Between a turntable's shaft and its ceramic wafer chuck we need a carrier that sets the chuck's plane.

z = 0 is the shaft's top face, 56 mm across. It has four M4 threads on a 45 mm circle, at 45° and every 90° on. A 19.97 mm pilot rises from it through your part into the chuck, whose underside is at z = 16. The chuck is held by three M4 screws on a 130 mm circle, at 45°, 165° and 285°, which reach 6.5 mm below its underside. A 3 mm dowel at radius 52, 45°, fixes its angle. A fixed lid with a 58 mm hole surrounds the shaft, and its top is at z = 5.9.

Chuck and wafer weigh 1.8 kg and turn at 120 rpm. The chuck's supports must agree within a few micrometres. The chuck must not be bent when screwed down. Make 150 a year for clean air.

Three supports always fit a stiff plate, so the chuck touches only three rests, each 13 mm across, 0.5 mm proud and concentric with a chuck screw. The clamping force passes straight through them and does not bend the ceramic.

The shape follows the lid: a 55 mm neck passes its 58 mm hole with 1.5 mm all round, and a 144 mm disc spreads out from z = 8, 2.1 mm above it. The disc is 7.5 mm thick. Each rest carries about 6 N at 37.5 mm beyond the neck and sinks by 1 µm at most, all three alike.

The 20 mm bore fits the pilot. The four shaft screws are sunk 6.5 mm, so their heads stay below the chuck. The M4 chuck threads and the dowel hole go right through.

Aluminium keeps the turning mass low. The hub is turned from a sawn slug, holes and rests are milled, then neck and rests are lapped parallel and the part is nickel plated.

The part in OpenSCAD (millimetres):

```openscad
// Hub, as finished. The chuck lies on three rests, which are lapped parallel to the neck.
// stock is what lapping has yet to take off rests and neck: none here.

$fn = 192;
eps = 0.01;

function polar(r, angle) = [r * cos(angle), r * sin(angle)];

function bolt_circle(d, n, start = 0) =
    [for (i = [0 : n - 1]) polar(d / 2, start + 360 * i / n)];

CLEAR_4 = 4.5;
COUNTERBORE_4 = 8;
INNER_CIRCLE = 45;
NECK_HOLES = bolt_circle(INNER_CIRCLE, 4, 45);
NECK_D = 56;
PILOT_D = 20;
HUB_D = 144;
HUB_H = 16;
HUB_T = 8;
HUB_SINK = 6.5;
REST_D = 13;
REST_H = 0.5;
DOWEL_D = 3;
DOWEL_AT = polar(52, 45);
CHUCK_HOLES = bolt_circle(130, 3, 45);

stock = 0;
rest = REST_H;
top = HUB_H + stock;

module disc(d, z0, z1) {
    translate([0, 0, z0])
        cylinder(d = d, h = z1 - z0);
}

// Holes that open upwards at z and go down by depth
module drilled(points, d, z, depth) {
    for (p = points)
        translate(p)
            disc(d, z - depth, z + eps);
}

difference() {
    union() {
        disc(NECK_D - 1, -stock, HUB_H - HUB_T + eps);
        disc(HUB_D, HUB_H - HUB_T, top - rest);
        for (p = CHUCK_HOLES)
            translate(p)
                disc(REST_D, top - rest - eps, top);
    }
    disc(PILOT_D, -stock - eps, top + eps);
    drilled(NECK_HOLES, CLEAR_4, top, top + stock + eps);
    drilled(NECK_HOLES, COUNTERBORE_4, HUB_H, HUB_SINK);
    drilled(CHUCK_HOLES, 4, top, top + eps);
    drilled([DOWEL_AT], DOWEL_D, top, top + eps);
}
```
